- Outer wall of a small belt module; holds one end of both rollers and of the belt's bed.
- Datum: inner face X 0, with X outward; Y 0 midway between the rollers; Z 0 at their axes.
- Motor roller: fixed shaft at Y 315, 15 in diameter with upright flats 12 apart.
- Idler: 11.9 shaft at Y -315. It shifts 10 inward to slip on the belt and 4 outward to stretch it.
- Bed: three bars with M5 threads at Y 0 and ±260.8, Z 15.
- Tension block: outside, M4 threads at Y -264 and -248, Z -12.
- Deck: at Z -80, M5 threads at X 20, Y ±160.
- Deck band: a cover 3.5 thick that lies on the deck beyond X 38 and beyond Y ±236.
- End guard: its underside falls outward by 7 degrees from Z 39.6 at X 0. Its two M4 screws come from above at X 15.5, Y ±273. It rounds down toward both ends.
- Load: 640 N of belt pull at this end of each shaft.
- 400 a year.

Every neighbour needs either a hole in one wall or a ledge folded out from it, so this is bent sheet. Aluminium 4 mm thick is laser-cut, bent and powder-coated black. The motor shaft's hole, the idler's slot and the holes for the clinch nuts must be masked: powder 0.06 to 0.1 thick on each edge would narrow them by 0.12 to 0.2.

The belt pulls the two shafts toward each other, and the wall stands between them in compression. The motor shaft's flat bears on about 9 × 4 mm, so 640 N makes 18 MPa. Its hole copies the flats with 0.2 of play. The idler's slot lets the shaft move 11 inward and 5 outward.

A foot 32 wide and 450 long folds outward onto the deck, where its screws can be reached. Past the foot's ends the web stops 9 above the deck, clear of the band.

For the guard, two tabs 36 wide rise above the web and fold outward at the guard's own 7 degrees, so it lies flat on them. Clinch nuts in the tabs take its screws. Elsewhere the web ends at Z 30, with 25 mm corners that stay under the guard's rounded ends.

CAD program (CadQuery, mm):

```python
"""Outer side plate."""

import math
import cadquery as cq

guard_z = 706
guard_slope = 7
guard_wall = 3.4
light_x = 16
light_screw_y = 273
belt_top = 700
belt_t = 2
roller_y = 315
roller_d = 70
roller_z = belt_top - belt_t - roller_d / 2
side_t = 4
side_halves = (354, 338)
side_tops, foot_l, foot_half, foot_screw, tab_l, tab_w = (28, 30), 32, 225, (20, 160), 28, 36
motor_shaft_d = 15
motor_flats = 12
take_up = (5, 11)
bed_t = 1.2
bed_half = 268
bar_w = 12
bar_screw_z = 15
idler_tip_d = 11.9
tension_y = -256
tension_drop = 12
tension_screws = (-8, 8)
deck_top = 583
CLEAR = {3: 3.4, 4: 4.5, 5: 5.5, 6: 6.6, 8: 9}
CLINCH = {3: 4.2, 4: 5.4, 5: 6.4, 6: 8.7}
bar_ys = (bar_w / 2 + bed_t - bed_half, 0, bed_half - bed_t - bar_w / 2)


def motor_shaft(length, play=0.0):
    flats = cq.Workplane("YZ").rect(motor_flats + play, 2 * motor_shaft_d).extrude(length)
    return cq.Workplane("YZ").circle((motor_shaft_d + play) / 2).extrude(length).intersect(flats)


side_half = side_halves[1]
top = side_tops[1]

foot, slope = deck_top - roller_z, math.radians(guard_slope)
ledge = guard_z - guard_wall / math.cos(slope) - roller_z
tab_end = ledge - tab_l * math.tan(slope)
low = foot + 2 * side_t + 1

# folded sheet: foot, wall and sloping top flange
side = (
    cq.Workplane("XZ")
    .polyline([
        (tab_l, tab_end),
        (0, ledge),
        (0, foot),
        (foot_l, foot),
        (foot_l, foot + side_t),
        (side_t, foot + side_t),
        (side_t, ledge - side_t * math.tan(slope) - side_t / math.cos(slope)),
        (tab_l - side_t * math.sin(slope), tab_end - side_t * math.cos(slope)),
    ])
    .close()
    .extrude(side_half, both=True)
)
side = side.edges("|Y").filter(lambda e: abs(e.Center().x - side_t) < 1e-4).fillet(side_t)
side = side.edges("|Y and <X").fillet(2 * side_t)

# outline seen from the side: rounded wall, foot and two tabs
outline = (
    cq.Workplane("YZ")
    .center(0, (low + top) / 2)
    .rect(2 * side_half, top - low)
    .extrude(foot_l)
    .edges("|X and <Z").fillet(6)
    .edges("|X and >Z").fillet(25)
    .union(cq.Workplane("YZ").center(0, foot).rect(2 * foot_half, 30).extrude(foot_l))
    .union(
        cq.Workplane("YZ")
        .pushPoints([(-light_screw_y, top), (light_screw_y, top)])
        .rect(tab_w, 30)
        .extrude(foot_l)
    )
)
side = side.intersect(outline)

# idler slot, motor shaft, bar screws and tension screws
idler_slot = (
    cq.Workplane("YZ")
    .center(-roller_y + (take_up[1] - take_up[0]) / 2, 0)
    .slot2D(sum(take_up) + idler_tip_d + 0.3, idler_tip_d + 0.3)
    .extrude(foot_l)
)
bar_holes = (
    cq.Workplane("YZ")
    .pushPoints([(y, bar_screw_z) for y in bar_ys])
    .circle(CLEAR[5] / 2)
    .extrude(foot_l)
)
tension_holes = (
    cq.Workplane("YZ")
    .pushPoints([(tension_y + y, -tension_drop) for y in tension_screws])
    .circle(CLEAR[4] / 2)
    .extrude(foot_l)
)
side = (
    side.cut(idler_slot)
    .cut(motor_shaft(foot_l, 0.2).translate((0, roller_y, 0)))
    .cut(bar_holes)
    .cut(tension_holes)
)

# screw holes in the foot and, square to the slope, in the tabs
foot_holes = (
    cq.Workplane("XY", origin=(0, 0, foot))
    .pushPoints([(foot_screw[0], y) for y in (-foot_screw[1], foot_screw[1])])
    .circle(CLEAR[5] / 2)
    .extrude(2 * side_t, both=True)
)
guard_top = cq.Plane(
    origin=(0, 0, guard_z - roller_z),
    xDir=(math.cos(slope), 0, -math.sin(slope)),
    normal=(math.sin(slope), 0, math.cos(slope)),
)
tab_holes = (
    cq.Workplane(guard_top)
    .workplane(offset=-guard_wall)
    .pushPoints([(light_x, y) for y in (-light_screw_y, light_screw_y)])
    .circle(CLINCH[4] / 2)
    .extrude(2 * side_t, both=True)
)

result = side.cut(foot_holes).cut(tab_holes)
```
